Between the two long beams of a low transport vehicle, a transverse member has to hold the beams apart and upright and support the deck. The beams' inner faces are 340 mm either side of the centre line; the deck's underside is 592 mm above the floor and the floor plate's top 80 mm. Power and signal cables pass through it in two bought grommets for 64 mm holes, 280 mm either side of the centre and 542 mm above the floor. A V table stands on the deck with up to 5,000 kg on it, and the wheels run 625 mm either side of the centre line. The driven wheels push the beams together or apart with up to 3.75 kN, at floor level. It works in an oily, dusty hall. The vehicle should stay light. Two are used in each vehicle, 40 a year.

The depth is given, so stiffness comes from the shape: a web 680 × 512 mm that fills the space between beams, deck and floor and is welded to the beams and the deck. I laser-cut it from 6 mm S355.

A window 460 × 280 mm takes out about 6 kg. It leaves 162 mm of plate above and 70 below, two strips whose middles are 396 mm apart. The wheels push at floor level, 511 mm under the middle of the upper strip, so the lower one takes 3,750 × 511 / 396 = 4,840 N, only 11.5 MPa over 70 × 6 mm. The payload asks more. Were all its 49 kN to stand on the middle of one member, the upper strip would bend over the window with 49 kN × 460 mm / 8 = 2.8 kNm, which is 107 MPa. The rest of the bending between the wheels, 24.5 kN × 625 mm − 2.8 kNm = 12.5 kNm, would press it with 32 kN, another 32 MPa. That makes about 140 MPa, and about 120 in the lower strip, which is pulled by the same 32 kN and bends along; S355 yields at 355. The window's corners have a 50 mm radius so that no crack starts there when the frame racks.

The two 64 mm cable holes lie above and outside the window, with 18 mm of plate left under the deck and 28 beside each beam. All four outer corners are cut back by 12 mm, which lets the beams' long seams run past without a stop.

CAD program (build123d, mm):

```python
"""Cross member, drawn lying flat: x from the vehicle's centre line, y the height above the floor, z through the plate."""

from build123d import *

DECK_Z, DECK_T = 600, 8
PANEL_R = 8
FLOOR_Z = 80
BEAM_X = 340
WEB_T = 6
SNIPE = 12
MIDDLE_WINDOW = (460, 280)
CABLE_Z = 542
CABLE_HOLE = 64
INNER_LANE_X = 280
PLATE_Z = 320
UNDER_DECK = DECK_Z - DECK_T
BOTH = (1, -1)


def round_holes(points, diameter):
    """Holes in the sketch that is being drawn."""
    with Locations(*points):
        Circle(diameter / 2, mode=Mode.SUBTRACT)


def window(centre, size, radius=PANEL_R):
    """A window with round corners in the sketch that is being drawn."""
    with Locations(centre):
        RectangleRounded(*size, radius, mode=Mode.SUBTRACT)


def outline(points, plane=Plane.XY):
    """A closed outline; a point's third number is the radius of that corner."""
    with BuildSketch(plane) as sketch:
        with BuildLine():
            Polyline(*[p[:2] for p in points], close=True)
        make_face()
        for p in points:
            if len(p) > 2:
                fillet(sketch.vertices().sort_by_distance((*p[:2], 0))[0], p[2])
    return sketch.sketch


def sniped(x0, x1, z0, z1):
    """A web whose corners are cut away to pass the seams that it crosses."""
    return outline([(x0 + SNIPE, z0), (x1 - SNIPE, z0), (x1, z0 + SNIPE), (x1, z1 - SNIPE),
                    (x1 - SNIPE, z1), (x0 + SNIPE, z1), (x0, z1 - SNIPE), (x0, z0 + SNIPE)])


with BuildPart() as part:
    with BuildSketch():
        add(sniped(-BEAM_X, BEAM_X, FLOOR_Z, UNDER_DECK))
        round_holes([(i * INNER_LANE_X, CABLE_Z) for i in BOTH], CABLE_HOLE)
        window((0, PLATE_Z - 30), MIDDLE_WINDOW, 50)
    extrude(amount=WEB_T / 2, both=True)

result = part.part
```
